Goods on a flat cart must not slide off its front or rear edge when it brakes. Design the guard for these two edges.
- It stands on the deck at two points 422 mm apart, at the middle of a 20 mm wide edge tube.
- Each foot is held by a steel plug, 13.5 mm in diameter, that reaches 15 mm up into it and is welded there.
- It must stop a crate at a height of at least 100 mm.
- Load: 300 N pushing outward at the top. That covers a 100 kg load sliding in a 0.22 g stop, and a person pushing the cart by it.
- Hands grip it, so no corners or open ends.
- Outdoor use in the wet.

A hoop bent from one length of tube has no joints except at its feet and no open ends. I take 16 mm S235 tube with a 1.2 mm wall. Its 13.6 bore accepts the 13.5 plugs, and it stands within the width of the edge tube.

The centre line is 109 mm above the deck, so the top is at 117. Pushed outward with 300 N, each leg carries 150 N at its foot over 109 mm: 16 N m, or 85 MPa in the tube.

Both corners are bent to a 40 mm radius on the centre line, two and a half times the diameter, which suits an ordinary bending die and the hand. The legs keep 69 mm of straight tube below the bends, far more than the plugs need. Powder coat follows the welding.

The model, in OpenSCAD:

```openscad
// End rail.

$fn = 96;

RAIL_D = 16;
RAIL_WALL = 1.2;
RAIL_BEND = 40;
END_RAIL_SPAN = 422;
END_RAIL_H = 109;
span = END_RAIL_SPAN;
height = END_RAIL_H;

bend_steps = 32;
bend_x = span / 2 - RAIL_BEND;
bend_z = height - RAIL_BEND;

// Sections along the rail: bend centre x, z and the angle around it
stations = [
    [-bend_x, 0, 0],
    for (i = [0 : bend_steps]) [-bend_x, bend_z, 90 * i / bend_steps],
    for (i = [0 : bend_steps]) [bend_x, bend_z, 90 + 90 * i / bend_steps],
    [bend_x, 0, 180]
];

function ring(s, r) = [
    for (j = [0 : $fn - 1])
        let (t = 360 * j / $fn, d = RAIL_BEND + r * cos(t))
            [s[0] - d * cos(s[2]), r * sin(t), s[1] + d * sin(s[2])]
];

module tube() {
    n = $fn;
    last = len(stations) - 1;
    end = last * 2 * n;

    points = [
        for (s = stations, r = [RAIL_D / 2, RAIL_D / 2 - RAIL_WALL])
            each ring(s, r)
    ];

    // Outer wall, bore and the two open ends
    faces = [
        for (i = [0 : last - 1], j = [0 : n - 1])
            let (a = i * 2 * n, b = a + 2 * n, k = (j + 1) % n)
                [a + j, a + k, b + k, b + j],
        for (i = [0 : last - 1], j = [0 : n - 1])
            let (a = i * 2 * n + n, b = a + 2 * n, k = (j + 1) % n)
                [a + j, b + j, b + k, a + k],
        for (j = [0 : n - 1])
            let (k = (j + 1) % n)
                [j, n + j, n + k, k],
        for (j = [0 : n - 1])
            let (k = (j + 1) % n)
                [end + j, end + k, end + n + k, end + n + j]
    ];

    polyhedron(points = points, faces = faces, convexity = 6);
}

tube();
```
